- Holds the rear end of the pin on which a prosthetic thumb swings across the palm. The drive's housing holds the front end.
- Datum: the pin's axis is z, toward the wrist; x points out of the palm.
- Pin: 3 mm. The thumb's bush ends at z = 9.5 and turns; don't touch it.
- Housing faces to fix to: one at z = 9.55 with an M2 thread at x = -10, y = -3; one at y = 11.8 with an M2 thread at x = -9.9, z = 4.6. The edge between them is rounded.
- The part goes on along z, after the thumb is in place and before the pin.
- Behind it, the wall of the wearer's socket stands at z = 12.9.
- A knock on the thumb loads the pin with about 200 N sideways here.
- Visible; sweat. 200 a year.

The pin goes in last, so the thumb could also slip sideways between two fixed ears, but its bushes would have only 0.1 mm to spare. So the ear is a separate piece, which closes up once the thumb is in. It also has to be thin, since the wearer's socket begins behind it. Sheet does this: 304 stainless, 1.21 mm thick, laser-cut and bent once.

At 200 N the pin's hole sees 200 / (3 × 1.21) = 55 MPa of bearing pressure. It is drilled after bending, 11.8 mm from the tab's inner face, and reamed to 3.01 mm, so the bend can't shift it.

One screw through the flat would let the ear turn under a sideways knock. So a tab 5 mm wide folds round the housing's edge and takes a second screw at right angles to the first. The inner bend radius equals the sheet's thickness. Both screw holes are 2.2 mm, and black paint covers the visible face.

CAD program (build123d, mm):

```python
"""Thumb anchor. The rear ear for the swing pin, with a tab round the housing's nose."""

from build123d import *

CUT = Mode.SUBTRACT
THUMB_LOW = -7.5
THUMB_HIGH = 9
SWING_PIN_D = 3
LUG_FLANGE = 0.5
SHEET = 1.21
WEB_Y = 11.8
WEB_X = (-12.4, -7.4)
EARS = (THUMB_LOW - LUG_FLANGE - 0.05, THUMB_HIGH + LUG_FLANGE + 0.05)  # inner faces
WEB_SCREW, EAR_SCREW, WEB_END = (-9.9, 4.6), (-10, -3), 1.5  # as (x, z) and (x, y)
M2_CLEAR = 2.2


def rod(d, a, b, mode=Mode.ADD, d2=None):
    """A cylinder, or a cone, from point a to point b."""
    way = Vector(b) - Vector(a)
    plane = Plane(a, z_dir=way)
    add(Solid.make_cylinder(d / 2, way.length, plane) if d2 is None else Solid.make_cone(d / 2, d2 / 2, way.length, plane), mode=mode)


def outline(corners):
    """A face through corners (u, v) or (u, v, radius)."""
    with BuildSketch() as sketch:
        with BuildLine():
            Polyline([c[:2] for c in corners], close=True)
        make_face()
        for corner in corners:
            if len(corner) > 2:
                fillet(sketch.vertices().sort_by_distance((*corner[:2], 0))[0], corner[2])
    return sketch.face()


EAR_ROOT = WEB_Y - SHEET  # where the bend ends
EAR = [(WEB_X[1], EAR_ROOT), (WEB_X[1], EAR_ROOT - 0.8), (-3, 7, 8), (4.6, 4.6, 2.2), (3, -2.6, 2.5), (-6, -6, 4), (WEB_X[0], -6, 2), (WEB_X[0], EAR_ROOT)]

high = EARS[1]
with BuildPart() as part:
    tab = outline([(EAR_ROOT - 0.3, high), (WEB_Y, high, SHEET), (WEB_Y, WEB_END), (WEB_Y + SHEET, WEB_END), (WEB_Y + SHEET, high + SHEET, 2 * SHEET), (EAR_ROOT - 0.3, high + SHEET)])
    extrude(Plane.YZ.offset(WEB_X[0]) * tab, WEB_X[1] - WEB_X[0], dir=(1, 0, 0))
    extrude(Pos(0, 0, high) * outline(EAR), SHEET, dir=(0, 0, 1))
    rod(SWING_PIN_D + 0.01, (0, 0, high), (0, 0, high + 2), CUT)
    rod(M2_CLEAR, (*EAR_SCREW, high), (*EAR_SCREW, high + 2), CUT)
    rod(M2_CLEAR, (WEB_SCREW[0], WEB_Y, WEB_SCREW[1]), (WEB_SCREW[0], WEB_Y + 2, WEB_SCREW[1]), CUT)

result = part.part
```
